Six tufts of nylon bristles stand round the hub of a robot vacuum's side brush and sweep dust inward at 150 rpm. Each tuft needs a root that guides it, yields at a door sill and springs back. The tuft's bundle is 5.2 x 2 mm and ends in a fused block of 6.2 x 3 mm, which lies 8 mm from the brush's axis. There neighbours at 60° leave 9.2 mm of width. The hub and the plate that shuts it leave 3.8 mm of height, and the hub ends 10 to 14 mm from the axis, as it is a cone. Support should reach to about 30 mm; beyond that the bristles are free. A stalled brush pushes with 0.1 N m. With two brushes a robot, 1.2 million are needed a year.

What must bend thousands of times and still hold a tuft is a soft sleeve, so this is TPE. Such numbers call for a mould with many cavities and no later work: a flat core forms the passage, and the part leaves it ready.

The passage is 5.2 x 2 mm, as the bundle. Round it the arm measures 7 x 3.8 mm, which leaves walls of 0.9 mm at the root and fills the height in the hub. It is 23 mm long and ends 31 mm from the axis, so 17 mm or more stand free of the hub to fold at a sill. At stall the tip sees 0.1 N m/31 mm = 3.2 N, and it gives way instead of the tuft breaking at its root.

A flange 8.4 mm wide and 1.2 thick anchors the inner end behind a shoulder of 0.7 mm on each side. The tuft's fused block is larger than the passage and pulls against this flange, so hair that tugs at the bristles can't draw them out. The arm tapers by 0.5° for the mould.

The model, in FreeCAD:

```python
"""Brush sheath. A soft arm, along z, that folds back at a sill. Its inner end, at z = 0, lies 8 mm from the brush's axis."""

import math

import FreeCAD as App
import Part
from FreeCAD import Vector

SHEATH_R = 31
SHEATH_W = 7
SHEATH_H = 3.8
SHEATH_ROOT = 8
SHEATH_FLANGE = (8.4, 1.2)
TUFT_ROOT = (5.2, 2)


def rounded(w, d, z, r):
    """A centred rectangle with round corners, at a height."""
    x, y = w / 2 - r, d / 2 - r
    up = Vector(0, 0, 1)
    return Part.Wire([
        Part.makeLine(Vector(-x, -y - r, z), Vector(x, -y - r, z)),
        Part.makeCircle(r, Vector(x, -y, z), up, 270, 360),
        Part.makeLine(Vector(x + r, -y, z), Vector(x + r, y, z)),
        Part.makeCircle(r, Vector(x, y, z), up, 0, 90),
        Part.makeLine(Vector(x, y + r, z), Vector(-x, y + r, z)),
        Part.makeCircle(r, Vector(-x, y, z), up, 90, 180),
        Part.makeLine(Vector(-x - r, y, z), Vector(-x - r, -y, z)),
        Part.makeCircle(r, Vector(-x, -y, z), up, 180, 270),
    ])


def drafted(w, d, z0, z1, r, draft):
    """A centred pad with round corners; it narrows from z0 to z1."""
    inset = (z1 - z0) * math.tan(math.radians(draft))
    ends = [rounded(w, d, z0, r), rounded(w - 2 * inset, d - 2 * inset, z1, r - inset)]
    return Part.makeLoft(ends, True, True)


def pad(w, d, z0, z1):
    """A centred pad or pocket."""
    return Part.makeBox(w, d, z1 - z0, Vector(-w / 2, -d / 2, z0))


length = SHEATH_R - SHEATH_ROOT
part = pad(SHEATH_FLANGE[0], SHEATH_H, 0, SHEATH_FLANGE[1])
part = part.fuse(drafted(SHEATH_W, SHEATH_H, SHEATH_FLANGE[1], length, 0.6, 0.5))
part = part.cut(pad(*TUFT_ROOT, 0, length))

result = part.removeSplitter()
Part.show(result)
```
